A satellite patch antenna, 26 mm square and received at 1.575 GHz, needs a conducting surface beneath it that is at least half a wavelength across. This piece provides it on each of two antenna pods, four a year. From the antenna's centre, the pod's base below is 56 mm square, with four 2.9 mm screws rising on a 38 mm square into the plastic cover above. The cover also has two ears at 10 mm along one axis and ±37 mm along the other, each held by an M3 screw from above. There is 60 mm of room outboard. Cover and antenna weigh less than 0.1 kg, and the place is wet with salt spray.

The wavelength is 300 / 1.575 = 190 mm, so the surface must be at least 95 mm across. A disc of 110 mm gives some margin, looks the same to the antenna from every direction and stays within the 60 mm outboard.

Anodised 5052 sheet, 1.5 mm thick, conducts well, resists salt and is stiff enough for so light a load. The laser cuts the disc and all its holes together.

Four 3.3 mm holes on the 38 mm square pass the screws from base to cover. An M3 thread cut in 1.5 mm of sheet would have only three turns, so the two ear positions have 4.2 mm holes for clinch nuts. These sit underneath, beyond the edge of the 56 mm base, and need no pocket in it.

The part in CadQuery (millimetres):

```python
"""Ground plane."""

import cadquery as cq

CLEAR = {2.2: 2.6, 2.5: 2.9, 2.9: 3.3, 3: 3.4, 4: 4.5, 5: 5.5}
PLANE_D, PLANE_T = 110, 1.5
POD_SCREWS = 38
RADOME_EARS = [(10, -37), (10, 37)]
SMALL_CLINCH = (6.3, 1.5, 4.2, 0.9)  # M3, under the ears


result = (
    cq.Workplane("XY")
    .circle(PLANE_D / 2)
    .extrude(PLANE_T)
    .faces(">Z")
    .workplane(origin=(0, 0, PLANE_T))
    .rarray(POD_SCREWS, POD_SCREWS, 2, 2)
    .hole(CLEAR[2.9])
    .faces(">Z")
    .workplane(origin=(0, 0, PLANE_T))
    .pushPoints(RADOME_EARS)
    .hole(SMALL_CLINCH[2])
)
```
